We need the upright for the four corners of a 1,950 mm high air-conditioner cabinet, 1,200 a year, indoors and in view, and one pattern should serve every corner. Measured from the foot and from the outside corner edge, on both faces: frame brackets take 4.8 mm screws at heights 20 and 1,930, 30 in; a deck takes them at 500 and 525, 16 in; cladding starts 25 in and is screwed to the post itself at 190.5, 824.5, 1,125.5 and 1,759.5, 35 in; and a door's foam strip lands 33 to 45 in. The two front posts also carry a 30 kg door on hinge leaves welded to the side face at 277, 704, 1,258 and 1,681, within 20 mm of the corner, and up to 3 kN can come down one post.

Two faces at a right angle with nothing between them make a plain angle. I fold it from 2 mm DC01 steel, laser-cut, with one bend of 2 mm inside radius. Each leg is 45 mm wide, just enough to back the whole foam strip.

At a level with holes in both legs about 152 mm² remains, so 3 kN gives 20 N/mm². Buckling comes sooner: held at its ends alone, the post would give way at about 7.4 kN, 2.5 times the load, and the deck and cladding steady it in between. The thickness is there for the threads and hinge welds more than for the load.

Bracket and deck screws pass through 5.3 mm holes and bite in the piece behind. Cladding screws bite in the post, so those holes are 3.8 mm. Both legs carry the same pattern, so one blank fits all four corners; the price is some unused holes. Powder coat follows the hinge welding, since welding would burn it.

CAD program (CadQuery, mm):

```python
"""Corner post.

Its outer faces meet on the z axis, and z = 0 lies halfway up, 975 above the foot.
BASE, TOP, DECK_Z and the other named levels count from the floor, 660 below the foot.
"""

import cadquery as cq

SIDES = (-1, 1)
H = 1950
BASE = 660
TOP = BASE + H
T = 2
CLEAR = 5.3
PILOT = 3.8
POST = 45
RAIL = 40
CORNER_SCREWS = (30, 85)
PANEL_H = H - 2 * RAIL - 2
PANEL_LINE = 35
PANEL_END = 150
PANEL_Z = BASE + H / 2
DECK_Z = 1205
DECK_SCREWS = (20, 45)
DECK_LINE = 16

RAIL_Z = (BASE + RAIL / 2, TOP - RAIL / 2)
REAR_PANELS = [PANEL_Z + s * (PANEL_H + T) / 4 for s in SIDES]
PANEL_LEVELS = [z + s * (PANEL_H / 4 - PANEL_END) for z in REAR_PANELS for s in SIDES]

spots = [(CORNER_SCREWS[0], z - PANEL_Z) for z in RAIL_Z]
spots += [(DECK_LINE, DECK_Z - z - PANEL_Z) for z in DECK_SCREWS]
pilots = [(PANEL_LINE, z - PANEL_Z) for z in PANEL_LEVELS]

post = (
    cq.Workplane("XY")
    .polyline([(0, 0), (POST, 0), (POST, T), (T, T), (T, POST), (0, POST)])
    .close()
    .extrude(H / 2, both=True)
    .edges(cq.selectors.NearestToPointSelector((0, 0, 0)))
    .fillet(2 * T)
    .edges(cq.selectors.NearestToPointSelector((T, T, 0)))
    .fillet(T)
)

# The same holes go through both legs.
for plane, depth in (("XZ", -T), ("YZ", T)):
    post = (
        post.copyWorkplane(cq.Workplane(plane))
        .pushPoints(spots)
        .circle(CLEAR / 2)
        .cutBlind(depth)
        .copyWorkplane(cq.Workplane(plane))
        .pushPoints(pilots)
        .circle(PILOT / 2)
        .cutBlind(depth)
    )

result = post
```
